- Joins a cable holder to the ball carriage it slides on, and carries the block that clamps the slide to its rail.
- Datum: on the rail's middle line, 12 mm from the carriage's middle toward the clamp block, level with the carriage's top; x along the rail.
- Below, at x 12: a carriage top 34 mm wide and 40 mm long, with M4 threads 6 mm deep on a 26 x 26 mm square.
- Below, at x -40: the clamp block, 24 mm long, level with the carriage. Its two M4 threads are 28 mm apart across the rail and 8 mm deep.
- Above: a flat-bottomed holder, 90 mm wide. Its M5 screws come down at x -20 and 40, 36 mm either side of the rail's middle, and reach 8 mm below its underside.
- Hands press on the holder with 50 N.
- 200 a year, dry workshop.

Everything screws together from above, so the lower screws must disappear before the holder goes on. Their 7.5 mm counterbores are 4.5 mm deep, and the 4 mm heads lie 0.5 mm under the surface.

That sets the thickness. At 10 mm, 5.5 mm of metal stays under the heads. An M4 x 10 screw then enters the carriage by 4.5 mm of its 6 mm, and an M4 x 12 enters the clamp block by 6.5 mm of its 8 mm. The holder's M5 screws engage 8 mm of thread in the plate itself.

The outline is a plain rectangle, 100 x 90 mm: as wide as the holder, and long enough to cover the carriage's screws and most of the clamp block. It is milled from 6061-T6 plate. All holes are drilled from the top in one set-up, so the patterns stay true to each other. Anodising protects it from handling.

The part in CadQuery (millimetres):

```python
"""Slide plate."""

import cadquery as cq

CLEARANCE = {2.5: 2.9, 3: 3.4, 4: 4.5, 5: 5.5, 6: 6.6}
COUNTERBORE = {3: 6, 4: 7.5, 5: 9.5}


def grid(xs, ys):
    return [(x, y) for x in xs for y in ys]


def pair(half, middle=0):
    return middle - half, middle + half


RUNNER_SCREWS = 13
RUNNER_X = 12
SLIDE_L, SLIDE_T = 100, 10
LOCK_X = -40
LOCK_SCREWS = 14
FIXTURE_W = 90
FIXTURE_SCREWS = grid((-20, 40), pair(36))


def make_slide_plate():
    plate = cq.Workplane("XY").box(SLIDE_L, FIXTURE_W, SLIDE_T, centered=(True, True, False))
    top = plate.faces(">Z").workplane(origin=(0, 0, SLIDE_T))

    # runner screws and lock block screws
    plate = top.pushPoints(
        grid(pair(RUNNER_SCREWS, RUNNER_X), pair(RUNNER_SCREWS)) + grid((LOCK_X,), pair(LOCK_SCREWS))
    ).cboreHole(CLEARANCE[4], COUNTERBORE[4], 4.5)

    # fixture screws
    return plate.faces(">Z").workplane(origin=(0, 0, SLIDE_T)).pushPoints(FIXTURE_SCREWS).hole(5)


result = make_slide_plate()
```
